- Task: lead a floating cable out of a pool cleaner's rear wall, turn it upward, and save it from kinking at the exit. A clamp inside takes the pull; its underside, 6.8 mm above the cable's level centre line, also keeps the moulding down in the wall's slot.
- Cable: 9 mm, foamed TPE jacket, not to be cut. Its plug is already on one end.
- Datum: where the cable's level and upright centre lines cross; the bend between them has 12 mm radius.
- Wall: 3 mm thick, outer face 20.3 mm ahead of the datum. Its slot is 14.1 mm wide and open at the top, with its bottom 7 mm below the level line.
- The body shell stands 11 mm ahead of the upright line.
- The cable swings to all sides while the robot turns.
- Sun and chlorinated water; 20,000 a year.

A sleeve that is pushed on would have to pass the plug, so I mould this one straight over the jacket. TPE on TPE bonds well and bends with the cable.

A square neck of 14 mm drops into the open slot and can't turn. Behind the wall sits a 20 × 17 mm collar, and outside a round shoulder. They leave 3.3 mm for the 3 mm wall.

The upright sleeve is 20 mm across at its foot and ends 65 mm above the level line. A plain sleeve of that thickness would only move the kink to its own end. Six notches, up to 3.4 mm wide, are cut from alternate sides at different heights, and leave 1.3 mm of rubber over the jacket. They all run straight through in one direction, so the mould parts along them without slides. But in a straight sleeve they would ease bending only fore and aft, by about 45% at a notch; sideways they would take off just 9%, so there the kink would still move to the sleeve's end, though the cable swings to all sides. So the sleeve tapers from 20 mm across at 10 mm above the level line to 12 mm at its end, which makes the rubber there about an eleventh as stiff to every side (12⁴ − 9⁴ against 20⁴ − 9⁴).

The heel follows the cable's curve. The 12 mm bend is tight for a 9 mm cable, but the moulding holds it still; a flex test must confirm it.

CAD program (build123d, mm):

```python
"""Strain relief. Moulded over the cable's jacket, and drawn about the point where the cable's level and upright centre lines cross; x runs to the rear, z up."""

import math
from build123d import *

WALL = 3
DRAFT = math.tan(math.radians(0.6))  # on ribs, bosses, bores and hidden walls
FAR = 300  # beyond every piece
DECK_LOW = 138.6
TUB_X = 157
RELIEF_X = 177
RELIEF_Z = 108
RELIEF_TOP = 173
RELIEF_D = 20
RELIEF_TIP = 12  # across the upright sleeve's end, to which it tapers so that it bends with the cable to every side
CABLE_D = 9
NECK, ELBOW_R, CABLE_END = 14, 12, 100  # the strain relief's square neck; the cable's bend in it; x from which the cable lies free


def taper(at, way, length, d, draft=DRAFT):
    """A round boss or core pin that is d across at its root and thinner toward its tip."""
    plane = Plane(at, z_dir=way)
    return Solid.make_cone(d / 2, d / 2 - draft * length, length, plane) if draft else Solid.make_cylinder(d / 2, length, plane)


def pin(at, way, length, d):
    return taper(at, way, length, d, 0)


def block(x, y, z):
    return Solid.make_box(x[1] - x[0], y[1] - y[0], z[1] - z[0], Plane((x[0], y[0], z[0])))


def tub_wall_x(z, inset=0):
    return TUB_X - inset - DRAFT * (DECK_LOW - z)


RELIEF_REACH = RELIEF_X - round(tub_wall_x(RELIEF_Z), 1) - 0.2


def make_floating_cable():
    """Its end inside the robot, drawn about the same point; the jacket runs on uncut to the moulded plug."""
    with BuildPart() as cable:
        with BuildLine(Plane.XZ) as way:
            FilletPolyline((0, RELIEF_TOP - RELIEF_Z), (0, 0), (CABLE_END - RELIEF_X, 0), radius=ELBOW_R)
        with BuildSketch(Plane.XY.offset(RELIEF_TOP - RELIEF_Z)):
            Circle(CABLE_D / 2)
        sweep(path=way.line)
    return cable.part


r, high, wall = RELIEF_D / 2, RELIEF_TOP - RELIEF_Z, -RELIEF_REACH - WALL - 0.3
with BuildPart() as relief:
    with BuildSketch(Plane.XZ) as section:
        Polygon((0, -r), (r, -r), (r, 3), (r + 0.4, 3.4), (r + 0.4, 9.6), (r, 10), (RELIEF_TIP / 2, high), (0, high), align=None)
        fillet(section.vertices().sort_by_distance((r, -r, 0))[0], r - 0.5)
        fillet(section.vertices().sort_by_distance((RELIEF_TIP / 2, high, 0))[0], 1.2)
    revolve(axis=Axis.Z)
    add(pin((0, 0, 0), (-1, 0, 0), RELIEF_REACH, RELIEF_D - 2))
    bend = Solid.make_torus(ELBOW_R, r + 1.6, Plane((-ELBOW_R, 0, ELBOW_R), x_dir=(-1, 0, 0), z_dir=(0, 1, 0)))
    add(block((-ELBOW_R + 1, FAR), (-FAR, FAR), (-FAR, ELBOW_R - 1)).cut(bend), mode=Mode.SUBTRACT)  # its heel follows the cable
    # A square neck lies in the chassis' slot, and a collar behind its wall
    for (x0, x1), low, half in (((wall - 1, 1 - RELIEF_REACH), -NECK / 2, NECK / 2), ((wall - 4, wall), -NECK / 2 - 3, NECK / 2 + 3)):
        with BuildSketch(Plane.XZ):
            Polygon((x0, low), (x1, low), (x1, NECK / 2), (x0, NECK / 2), align=None)
        extrude(amount=half, both=True, taper=0.6)
    with BuildSketch(Plane.XZ):
        with Locations([(-r - 1, z) for z in (54.5, 44.3, 33)] + [(r + 1, z) for z in (50.3, 38.2, 23)]):
            SlotOverall(10.4, 3.4)
    extrude(amount=r + 1, both=True, mode=Mode.SUBTRACT)
    add(make_floating_cable(), mode=Mode.SUBTRACT)

result = relief.part
```
